Each stand of a conveyor has two upright legs whose facing sides are 450 mm apart. They need a tie that keeps them parallel and takes sideways knocks. It carries no goods.

A 20 mm square steel tube, 100 mm long, is welded to each leg and points at the other. The tie joins these two stubs. Bed widths vary by a few millimetres, so the distance between the legs must be adjustable at assembly and then held fast with an ordinary spanner. The stands are painted and used indoors on a cleaned floor. A conveyor has five stands, which makes 1,500 ties a year.

A 25 mm square tube with 2 mm walls slides over the 20 mm stubs with 0.5 mm of play on each side. No extra sleeve is needed, and the square shape stops the legs twisting against each other.

Sawn to 420 mm, it leaves 15 mm to each leg for adjustment and overlaps each stub by 85 mm. Pins through drilled holes would fix the width in steps, so a bolt clamps instead: it presses the stub against the opposite wall.

For this, one wall has a 10.5 mm hole 170 mm from the middle at each end, the pilot size of an M8 weld nut. That puts the bolt close to the middle of the overlap. S235 welds easily, and the bar is powder-coated after the nuts are on.

CAD program (build123d, mm):

```python
"""Crossbar."""

from functools import cache
from build123d import *

X = Vector(1, 0, 0)
Z = Vector(0, 0, 1)
NEAR, FAR = SIDES = (-1, 1)
UNDER_TOP = (Align.CENTER, Align.CENTER, Align.MAX)
INSERT = 25
TUBE_WALL = 2
TUBE_R = 3
CROSSBAR_L = 420
CROSSBAR_BOLT_Y = 170
WELD_NUT_HOLE = {8: 10.5, 10: 12.5}


def at(x, y, z, way=Z, along=None):
    """A place whose own z points along way."""
    return Location(Plane((x, y, z), x_dir=along or (Z if abs(way.X) > 0.99 else X), z_dir=way))


def square_tube(size, wall=TUBE_WALL, radius=TUBE_R):
    with BuildSketch() as sketch:
        RectangleRounded(size, size, radius)
        RectangleRounded(size - 2 * wall, size - 2 * wall, radius - wall, mode=Mode.SUBTRACT)
    return sketch.sketch


def holes(places, d, depth):
    """Holes into the part being built, each against the z of its place."""
    with Locations(*places):
        Cylinder(d / 2, depth, align=UNDER_TOP, mode=Mode.SUBTRACT)


@cache
def make_crossbar():
    with BuildPart() as part:
        extrude(square_tube(INSERT), CROSSBAR_L / 2, both=True)
        holes([at(INSERT / 2, 0, s * CROSSBAR_BOLT_Y, X) for s in SIDES], WELD_NUT_HOLE[8], TUBE_WALL)
    return part.part


result = make_crossbar()
```
